On each track frame of a crawler tractor, the rear idler is bolted to a plate that closes the end of a 100 mm square beam with 10 mm walls. The plate is 100 mm wide, leans back 20° from upright and stands 80 mm above the beam's top; it needs bracing there, on the centreline, from the corner where its front face meets the beam. An M16 hole for one of the idler's bolts is tapped through the plate on that centreline, 57 mm above the beam. At peak torque the belt presses the idler forward and up with about 28 kN and the ground adds its own push, in constant mud; 100 are needed a year.

Ground and belt both push the idler upward, which presses the upper part of the end plate forward, just where no beam stands behind it. A flat rib on the beam's top backs it there.

The rib is 10 mm S355, as thick as the beam's wall, so neither side of the weld is much the weaker. Its rear edge leans 20° to lie flat on the plate and supports the lower 40 mm of the overhang, which leaves 10 mm below the bolt hole for the weld round the rib's end. From there it runs 110 mm forward along the beam, which spreads the push over a long weld instead of denting the top wall at one spot.

The front ends in a blunt toe 10 mm high. A sharp point would melt away under the weld. There are no holes or bends, so it is one laser cut, painted with the frame. Its rear corner is sharp, so it is tacked in before the seam between plate and beam is welded; on a finished seam it wouldn't lie flat.

The model, in build123d:

```python
"""Gusset, drawn lying on its side: x runs forward along the beam from the corner at the end plate, y up, and z through its thickness."""

import math
from build123d import *

HEEL_TILT = 20  # degrees by which the end plate, and so the rib's rear edge, leans back from upright
HEEL_SLOPE = math.tan(math.radians(HEEL_TILT))
GUSSET_T = 10


def outline(corners, radius=0):
    """A face through corners (u, v) or (u, v, its own radius), looking along +z."""
    if sum(a[0] * b[1] - a[1] * b[0] for a, b in zip(corners, corners[1:] + corners[:1])) < 0:
        corners = corners[::-1]
    turns = []
    for a, b, c in zip(corners[-1:] + corners[:-1], corners, corners[1:] + corners[:1]):
        p, r = Vector(b[:2]), b[2] if len(b) > 2 else radius
        u, v = (Vector(a[:2]) - p).normalized(), (Vector(c[:2]) - p).normalized()
        half = math.radians(u.get_angle(v)) / 2
        turns.append([p + u * (r / math.tan(half)), p + (u + v).normalized() * (r / math.sin(half) - r), p + v * (r / math.tan(half))] if r else [p])
    return Face(Wire([e for p, q in zip(turns, turns[1:] + turns[:1]) for e in ([Edge.make_three_point_arc(*p)] if len(p) > 1 else []) + [Edge.make_line(p[-1], q[0])]]))


def plate(face, t, holes=()):
    """A flat piece on z = 0, with holes (u, v, diameter)."""
    with BuildPart() as flat:
        with BuildSketch():
            add(face)
            for u, v, d in holes:
                with Locations((u, v)):
                    Circle(d / 2, mode=Mode.SUBTRACT)
        extrude(amount=t, dir=(0, 0, 1))
    return flat.part


length, height, toe = 110, 40, 10

result = plate(outline([(0, 0), (length, 0), (length, toe), (toe - height * HEEL_SLOPE, height), (-height * HEEL_SLOPE, height)]), GUSSET_T)
```
